This is the lower frame of a small camera quadcopter. Datum: floor level at the craft's centre, y rearward, z up, in mm.
- Fence four 56 diameter propellers at (±33.2, ±33.2), blades at z 8 to 12, air entering from above.
- Carry a motor plate, underside at z 22, with M2 holes at (0, ±24.5).
- Carry a circuit board's mounts at z 16, at (±18.03, 0) and (0, ±18.03). All six thread-forming M2 screws reach 4 deep.
- Hold a 50 g pack, 22 wide and 75 long, top at z 4, by a 10 x 0.8 strap. A 14 x 19 x 1.5 rubber pad lies on the pack.
- House a 10 x 10 x 3 receiver above that pad, under the strap.
- Let a 2 mm pin reach the board from below at (0, -12.9).
- Tie down two 2.6 leads at (0, 31.5).
- Stand without the pack; survive 1.5 m/s bumps at 142 g.
- 3,000 a year, from a tool without slides.

Bumps call for something that bends and springs back, and the volume pays for a mould, so this is one piece of PA6. The throats are 58 mm across, 1 mm clear of the blade tips, and flare upward into a rounded inlet lip. Because they widen upward and every other wall over 3 mm high has draft, two mould halves release everything. That includes the face of each skid that is trimmed to clear the ring: cut straight, it would stand upright for 7 mm and scuff on release, so it has 0.5°, which narrows the skid by 0.06 mm towards the floor.

Walls are 1.6 mm. Curved webs tie neighbouring rings at the outside. In the middle, the floor drops into a well: the receiver lies inside, and the rubber pad sticks to its underside at z 5.5, which puts the pack's top at z 4.

Four skids reach down to z 0. They flank the pack for 4 mm and are the feet without it. Below the rings, four curved rails stop 0.3 mm above the pack and keep its ends from rocking up. The posts have 1.6 mm pilot holes, and the two tall ones are cored from below to avoid thick plastic. Slots take the strap and the cable tie.

The model, in CadQuery:

```python
"""Guard."""

import math
import cadquery as cq

MOTOR_XY = 33.2  # 94 mm motor diagonal
PLATE_Z = 22
STACK = 25.5  # standard M2 square of flight boards and video transmitters
STACK_R = STACK / math.sqrt(2)
M2_PILOT = 1.6
DRAFT = 1
WALL, ROOT_R = 1.6, 0.5
THROAT_R, RIM_R, LIP_R = 29, 33.4, 3.7
RING_Z, RING_TOP = 7, 12.6
RIM_Z = RING_TOP - WALL
WEB_AT, WEB_R, WEB_ARC, BLEND_R = 54.2, 40, 52, 17.5
GAP_FROM, GAP_R = 21.5, 0.6
BAY_W, BAY_Z = 22, 4  # width between the skids; the pack's seat, 4 below the blades
SKID_T, SKID_FROM, SKID_TO = 1.8, 6.5, 12.3  # four skids flank the pack, and are the feet without it
RAIL_Z, RAIL_FROM, RAIL_ARC = BAY_Z + 0.3, 176, 49  # the rings' walls run down to rests for the pack's ends
WELL_X, WELL_Y, WELL_R = 17, 22, 4  # receiver inside, grip pad below
STRAP_X = 11.5
STRAP_SLOT = (1.6, 12)
POST_D, POST_Y, POST_GRIP, POST_CORE = 4.4, 24.5, 5, 2.4
BOOT_Y, BOOT_D = -12.9, 2.4  # key hole under the boot button
PAD = (14, 19, 1.5)
WELL_Z = BAY_Z + PAD[2]
GROMMET_H = 2.2
BOARD_T = 1.6
BOARD_Z = PLATE_Z - GROMMET_H - BOARD_T
SEAT_Z = BOARD_Z - GROMMET_H
LEAD_D = 2.6
TIE_Y = 31.5
TIE_SLOT = (1.2, 3)
BOARD_POSTS = [(STACK_R, 0), (0, STACK_R), (-STACK_R, 0), (0, -STACK_R)]
PLATE_POSTS = [(0, -POST_Y), (0, POST_Y)]


def slope(height):
    return height * math.tan(math.radians(DRAFT))


def level(z):
    return cq.Workplane("XY", origin=(0, 0, z))


def at_rings(z):
    return level(z).rarray(2 * MOTOR_XY, 2 * MOTOR_XY, 2, 2)


def rounded(width, height, radius):
    return cq.Sketch().rect(width, height).vertices().fillet(radius)


def curved_wall(radius, bottom, top, start, arc):
    """Wall along an arc about Z, drafted on both sides towards its bottom."""
    inset = slope(top - bottom)
    return (
        cq.Workplane("XZ")
        .polyline([(radius, top), (radius + inset, bottom), (radius + WALL - inset, bottom), (radius + WALL, top)])
        .close()
        .revolve(arc, (0, 0, 0), (0, 1, 0))
        .rotate((0, 0, 0), (0, 0, 1), start)
    )


def cones(places, z, bottom_r, top_r, height):
    cone = cq.Solid.makeCone(bottom_r, top_r, height)
    return level(z).pushPoints(places).eachpoint(lambda loc: cone.moved(loc), True)


lip_r, lip_z = THROAT_R + LIP_R, RING_TOP - LIP_R
outer_mid, inner_mid = LIP_R / math.sqrt(2), (LIP_R - WALL) / math.sqrt(2)
ring = (  # throat and flared inlet lip
    cq.Workplane("XZ")
    .moveTo(THROAT_R, lip_z)
    .lineTo(THROAT_R - slope(2), RING_Z)
    .lineTo(THROAT_R + WALL - slope(2), RING_Z)
    .lineTo(THROAT_R + WALL, lip_z)
    .threePointArc((lip_r - inner_mid, lip_z + inner_mid), (lip_r, RIM_Z))
    .lineTo(RIM_R, RIM_Z)
    .lineTo(RIM_R, RING_TOP)
    .lineTo(lip_r, RING_TOP)
    .threePointArc((lip_r - outer_mid, lip_z + outer_mid), (THROAT_R, lip_z))
    .close()
    .revolve(360, (0, 0, 0), (0, 1, 0))
    .val()
)
rail = curved_wall(THROAT_R - slope(2), RAIL_Z, RING_Z, RAIL_FROM, RAIL_ARC)
web = curved_wall(WEB_R, RING_Z, RIM_Z, 180 - WEB_ARC / 2, WEB_ARC).val()  # ties two rings at the outside

rings = at_rings(0).eachpoint(lambda loc: ring.moved(loc), True)
webs = cq.Workplane("XY").polarArray(WEB_AT + WEB_R, 0, 360, 4).eachpoint(lambda loc: web.moved(loc), True)
rests = rail.translate((MOTOR_XY, MOTOR_XY, 0)).mirror("YZ", union=True).mirror("XZ", union=True)
skids = (
    level(RIM_Z)
    .rarray(BAY_W + SKID_T, SKID_FROM + SKID_TO, 2, 2)
    .placeSketch(rounded(SKID_T, SKID_TO - SKID_FROM, GAP_R))
    .extrude(-RIM_Z, taper=DRAFT / 2)
)

gaps = (
    cq.Sketch()
    .rect(2 * WEB_AT, MOTOR_XY)
    .rect(MOTOR_XY, 2 * WEB_AT)
    .rect(2 * GAP_FROM, 2 * MOTOR_XY, mode="s")
    .rarray(2 * MOTOR_XY, 2 * MOTOR_XY, 2, 2)
    .circle(RIM_R, mode="s")
    .reset()
    .parray(WEB_AT + WEB_R, 0, 360, 4)
    .circle(WEB_R + WALL, mode="s")
    .reset()
    .vertices()
    .fillet(GAP_R)
)

# the rim's outline: four arcs about the motors, blended into each other
reach = RIM_R + BLEND_R
blend_at = MOTOR_XY + math.sqrt(reach**2 - MOTOR_XY**2)
near = MOTOR_XY * BLEND_R / reach
far = MOTOR_XY + (blend_at - MOTOR_XY) * RIM_R / reach
waist = blend_at - BLEND_R
corner = MOTOR_XY + RIM_R / math.sqrt(2)
rim = (
    level(RIM_Z)
    .moveTo(far, -near)
    .threePointArc((waist, 0), (far, near))
    .threePointArc((corner, corner), (near, far))
    .threePointArc((0, waist), (-near, far))
    .threePointArc((-corner, corner), (-far, near))
    .threePointArc((-waist, 0), (-far, -near))
    .threePointArc((-corner, -corner), (-near, -far))
    .threePointArc((0, -waist), (near, -far))
    .threePointArc((corner, -corner), (far, -near))
    .close()
    .extrude(WALL)
    .cut(at_rings(RIM_Z).circle(lip_r).extrude(WALL))
    .cut(level(RIM_Z).placeSketch(gaps).extrude(WALL))
    .cut(level(RIM_Z).rarray(2 * STRAP_X, 1, 2, 1).placeSketch(rounded(*STRAP_SLOT, GAP_R)).extrude(WALL))
    .cut(level(RIM_Z).moveTo(0, BOOT_Y).circle(BOOT_D / 2).extrude(WALL))
)

trim_r = THROAT_R + WALL - 0.1
trim = cq.Solid.makeCone(trim_r, trim_r - slope(RING_TOP) / 2, RING_TOP)  # widest at the floor, to draft the skids' cut faces
guard = (
    skids.union(webs)
    .cut(at_rings(0).eachpoint(lambda loc: trim.moved(loc), True))
    .union(rim)
    .union(rings)
    .union(rests)
)
ties = level(RING_TOP).center(0, TIE_Y).rarray(LEAD_D + TIE_SLOT[0], 1, 2, 1).rect(*TIE_SLOT).extrude(-LIP_R)
guard = guard.cut(ties)

# the well
well = level(RIM_Z).placeSketch(rounded(WELL_X, WELL_Y, WELL_R)).extrude(WELL_Z - RIM_Z, taper=DRAFT)
cavity = (
    level(RING_TOP)
    .placeSketch(rounded(WELL_X - 2 * WALL, WELL_Y - 2 * WALL, WELL_R - WALL))
    .extrude(WELL_Z - RIM_Z, taper=DRAFT)
)
guard = guard.union(well).cut(cavity)
guard = (
    guard.edges()
    .filter(
        lambda e: abs(e.Center().x) < WELL_X / 2 + 0.1
        and abs(e.Center().y) < WELL_Y / 2 + 0.1
        and abs(e.startPoint().z - e.endPoint().z) < 0.01
    )
    .fillet(ROOT_R)
)

# four posts carry the board's grommets and spacers, two taller ones reach the plate
for places, top in ((BOARD_POSTS, SEAT_Z), (PLATE_POSTS, PLATE_Z)):
    height = top - RIM_Z
    guard = guard.union(cones(places, RIM_Z, POST_D / 2 + slope(height), POST_D / 2, height))
    guard = guard.cut(
        cones(places, top - POST_GRIP, M2_PILOT / 2, M2_PILOT / 2 + slope(POST_GRIP) / 2, POST_GRIP)
    )
guard = (
    guard.edges("%CIRCLE")
    .filter(
        lambda e: abs(e.Center().z - RING_TOP) < 0.001
        and POST_D / 2 < e.radius() < POST_D
        and e.IsClosed()
    )
    .fillet(ROOT_R)
)
guard = guard.cut(
    cones(PLATE_POSTS, RIM_Z, POST_CORE / 2, POST_CORE / 2 - slope(5), PLATE_Z - POST_GRIP - RIM_Z)
)

result = guard
```
